A motor's rear cover has to keep dust out of the encoder room, and the gasket for that joint is yours.

Take the motor's axis as the datum, x and y across it. The gasket lies in a recess 52.7 mm square with 4.5 mm corner radii. The cover seats metal to metal on the rim round it, and then 0.8 mm of height is left.

Four M3 screws pass at x ±22.2, y ±10, in 3.4 mm holes. They aren't sealed under their heads, so they must stay outside the sealed room. Pegs on the cover fill the corners of a 46.3 mm square with 3.75 mm radii, and must pass inside the gasket.

The air there can reach about 127 °C and may carry oil mist. We need 6,000 a year.

Heat and oil together rule out ordinary nitrile rubber, so the gasket is FKM. It is flat and has one thickness, so a steel-rule die cuts it from 1 mm sheet with no mould to pay for.

Closing 1 mm to 0.8 mm squeezes it by 20%. The metal rim sets that figure, not the screw torque.

The outside is 52.5 mm square, 0.1 mm clear of the recess on each side. At each screw the edge is notched inward, and the opening steps in round the notch, so the sealing line passes inside the screws. The web is 2.25 mm wide along the sides and 3.05 mm past the notches.

Between the sides the opening is 48 mm, 0.85 mm clear of the cover's pegs on each side. With a 3.05 mm web there too, only 0.05 mm would be left. That is too tight: the gasket can lie 0.1 mm off centre and a steel-rule die is only good to a few tenths, so a peg could land on the rubber and nip it. Squeezed rubber also needs room to spread, and beside a peg it gets 3.2 × 0.8 = 2.56 mm². The 2.25 mm web has a section of 2.25 mm² and fits; 3.05 mm² would not.

CAD program (CadQuery, mm):

```python
"""Cover gasket."""

import math

import cadquery as cq

M3_CLEAR = 3.4
COVER_SCREW_X = 22.2
COVER_SCREW_Y = 10
GASKET_T, GASKET_WEB, GASKET_PLAY = 1, 3.05, 0.1
GASKET_SIDE_WEB = 2.25  # narrower along the sides, so that the squeezed rubber has room beside the cover's pegs
RECESS_W = 52.7
RECESS_R = 4.5


def all_round(quarter):
    """Corners of x, y and radius in the first quadrant, mirrored in both axes."""
    side = [(x, -y, r) for x, y, r in quarter[::-1]] + quarter
    return side + [(-x, -y, r) for x, y, r in side]


def rounded_outline(corners):
    """A closed outline on the xy plane through square corners of x, y and radius."""
    points = [cq.Vector(x, y) for x, y, _ in corners]
    flat = cq.Workplane("XY")
    for k, (_, _, r) in enumerate(corners):
        corner = points[k]
        back = (points[k - 1] - corner).normalized()
        ahead = (points[(k + 1) % len(points)] - corner).normalized()
        start = corner + back * r
        middle = corner + (back + ahead) * (r * (1 - math.sqrt(0.5)))
        end = corner + ahead * r
        flat = flat.lineTo(start.x, start.y) if k else flat.moveTo(start.x, start.y)
        flat = flat.threePointArc((middle.x, middle.y), (end.x, end.y))
    return flat.close()


GASKET_W = RECESS_W - 2 * GASKET_PLAY


def gasket_outline():
    """The gasket's edge: it is notched for the screws, which stay outside the sealed room."""
    h, r = GASKET_W / 2, M3_CLEAR / 2
    return all_round([(h, COVER_SCREW_Y - r, 0.4), (COVER_SCREW_X - r, COVER_SCREW_Y - r, r - 0.05), (COVER_SCREW_X - r, COVER_SCREW_Y + r, r - 0.05),
                      (h, COVER_SCREW_Y + r, 0.4), (h, h, RECESS_R)])


def gasket_window():
    """The gasket's opening: it steps in past the screws on both sides."""
    w, ear, reach = GASKET_W / 2 - GASKET_SIDE_WEB, COVER_SCREW_X - M3_CLEAR / 2 - GASKET_WEB, M3_CLEAR / 2 + GASKET_WEB
    return all_round([(w, COVER_SCREW_Y - reach, 0.8), (ear, COVER_SCREW_Y - reach, 4.5), (ear, COVER_SCREW_Y + reach, 4.5), (w, COVER_SCREW_Y + reach, 0.8), (w, w, 3)])


gasket = rounded_outline(gasket_outline()).extrude(GASKET_T)
gasket = gasket.cut(rounded_outline(gasket_window()).extrude(GASKET_T))

result = gasket
```
